What the thumb moves on a toy's remote. All heights count from the pivot of the bought stick unit underneath.

- Lever: 3 mm round, tip at 12 mm, with a flat 1 mm from its axis over the last 5.5 mm.
- It tilts 25° each way about two axes.
- The stick unit's farthest corner within the sweep is 10.7 mm from the pivot.
- It comes up through a square gate in the shell, 18.4 mm wide with 5 mm corner radii. The shell's underside is nowhere nearer than 14.5 mm to the pivot, and its outer face is at most 12.9 mm high at the gate.
- Fitted by hand before the shell closes; afterwards a pull must not take it off.
- At 25° to either side, no gap wider than 1 mm into the remote, seen from straight in front of the gate.
- 400,000 a year.

Closing the gate and keeping the stick in can be one feature: a dome centred on the pivot. Its inside radius of 11.3 mm clears the stick unit at any tilt, and its outside radius of 12.4 mm clears the shell. At its rim it is 24 mm across, more than the gate's 21.9 mm diagonal, so it can't come out. Tilted 25°, the rising rim is still 9.6 mm from the middle, past the gate's edge at 9.2 mm; only at the gate's rounded corners does a sliver about 0.6 mm wide open.

A 5.2 mm neck carries a 14 mm cap, dished by 1 mm for the thumb, with its rim at 22 mm. Inside, a D-shaped socket, 5 mm deep and 0.1 mm tight, presses onto the lever. The dome meets the gate after about 3 mm of lift, before the socket lets go.

I mould it in polypropylene, which gives a little at the press fit. The neck between dome and cap needs two slides in the mould.

CAD program (FreeCAD, mm):

```python
"""Thumb stick. Dome, neck and dished cap; the origin is the stick's pivot. The dome is larger than its hole, so it can't come off."""

import math
import FreeCAD as App
import Part
from FreeCAD import Vector

DRAFT = 1  # on plastic walls
LEAD_IN = 0.3
DOME_R, DOME_WALL, DOME_RIM, STICK_POST_D = 12.4, 1.1, 3, 5.2  # heights of a thumb stick count from its pivot
STICK_CAP_D, STICK_CAP_Z, STICK_TOP_Z, STICK_DISH = 14, 18.6, 22, 1
STICK_SHAFT_D = 3
STICK_SHAFT_L = 12
STICK_FLAT = 1
STICK_PRESS = 0.1


def lean(height, angle=DRAFT):
    return height * math.tan(math.radians(angle))


def post(d, z0, z1, angle=DRAFT):
    """A round boss or core pin, d across at z0, drafted toward z1."""
    height = abs(z1 - z0)
    return Part.makeCone(d / 2, d / 2 - lean(height, angle), height, Vector(0, 0, z0), Vector(0, 0, z1 - z0))


bore, inner, r, neck = (STICK_SHAFT_D - STICK_PRESS) / 2, DOME_R - DOME_WALL, STICK_CAP_D / 2, STICK_POST_D / 2

above_rim = Part.makeBox(4 * DOME_R, 4 * DOME_R, 2 * DOME_R, Vector(-2 * DOME_R, -2 * DOME_R, DOME_RIM))
dome = Part.makeSphere(DOME_R).common(above_rim).cut(Part.makeSphere(inner))

# Half section of the neck and cap
middle = STICK_TOP_Z - STICK_DISH
points = [Vector(x, 0, z) for x, z in (
    (1, middle), (0, middle), (0, inner), (neck, inner), (neck, STICK_CAP_Z - 1),
    (neck + 0.6, STICK_CAP_Z - 0.4), (r, STICK_CAP_Z), (r - 0.1, middle))]
edges = [Part.LineSegment(a, b).toShape() for a, b in zip(points, points[1:])]

# Rounded lip, radius 1.2
lip = Vector(r - 1.6, 0, STICK_TOP_Z)
chord = lip - points[-1]
sagitta = 1.2 - math.sqrt(1.2**2 - (chord.Length / 2) ** 2)
outward = Vector(chord.z, 0, -chord.x).normalize()
edges.append(Part.Arc(points[-1], (points[-1] + lip) * 0.5 + outward * sagitta, lip).toShape())

# Dish, level where it meets the flat middle
dish_w = lip.x - points[0].x
dish_r = (dish_w**2 + STICK_DISH**2) / (2 * STICK_DISH)
half = math.atan2(STICK_DISH, dish_w)
dish_mid = points[0] + Vector(dish_r * math.sin(half), 0, dish_r * (1 - math.cos(half)))
edges.append(Part.Arc(lip, dish_mid, points[0]).toShape())

stem = Part.Face(Part.Wire(edges)).revolve(Vector(0, 0, 0), Vector(0, 0, 1), 360)
stem = stem.fuse(post(STICK_POST_D + 0.1, inner + 0.1, STICK_SHAFT_L - 5))
stick = dome.fuse(stem).removeSplitter()

# D-shaped socket for the lever
socket = Part.makeCylinder(bore, 5, Vector(0, 0, STICK_SHAFT_L - 5))
socket = socket.cut(Part.makeBox(bore, 4 * bore, 5, Vector(STICK_FLAT - STICK_PRESS / 2, -2 * bore, STICK_SHAFT_L - 5)))
stick = stick.cut(socket)
stick = stick.cut(post(STICK_SHAFT_D + LEAD_IN, STICK_SHAFT_L - 5, STICK_SHAFT_L - 4, 45))
stick = stick.cut(post(1.8, STICK_SHAFT_L, STICK_CAP_Z - 1.5))

result = stick
Part.show(result)
```
